Round the neck of a toy dog goes a red collar that a child can turn and tug. It lies loose on the shoulders, where the body widens from a neck about 45 mm across to a chest 84 mm wide. It goes on last, over a finished head with an oval section of about 96 by 74 mm and two ears that swivel, and the head must then keep it on. Nothing else holds it, and it carries no load but a child's pull. Indoor use; 20,000 a year.

A rigid ring that passed the head would also fall off it, and a split one would need a clasp. I make a closed band of TPE that stretches over the head once and then stays below it.

The bore is 77.4 mm, 243 mm round. The head's oval is at least 268 mm round, so the band stretches by a tenth or more, with the ears passed one at a time. Relaxed, it is much wider than the neck and lies loose, and its 82 mm outside nearly matches the chest.

The band is 10.5 mm wide and 2.3 mm thick at one edge. Both faces taper so that it leaves a plain two-part mould, which brings the other edge to about 1.8 mm. All four edges are rounded by 0.6 mm, since children handle it.

The model, in build123d:

```python
"""Collar."""

import math
from build123d import *

RIB_DRAFT = 0.75
COLLAR_D, COLLAR_T, COLLAR_W = 82, 2.3, 10.5


def lean(height):
    return abs(height) * math.tan(math.radians(RIB_DRAFT))


def turned(*corners):
    """The solid turned about z from corners (r, z) or (r, z, radius of that corner)."""
    with BuildPart() as solid:
        with BuildSketch(Plane.XZ) as profile:
            Polygon(*[c[:2] for c in corners], align=None)
            for r, z, radius in (c for c in corners if len(c) == 3):
                fillet(profile.vertices().sort_by_distance((r, z))[0], radius)
        revolve(axis=Axis.Z)
    return solid.part


outer, slope = COLLAR_D / 2, 2 * lean(COLLAR_W)
with BuildPart() as collar:
    add(turned((outer - COLLAR_T, 0, 0.6), (outer, 0, 0.6), (outer - slope, COLLAR_W, 0.6), (outer - COLLAR_T + slope, COLLAR_W, 0.6)))

result = collar.part
```
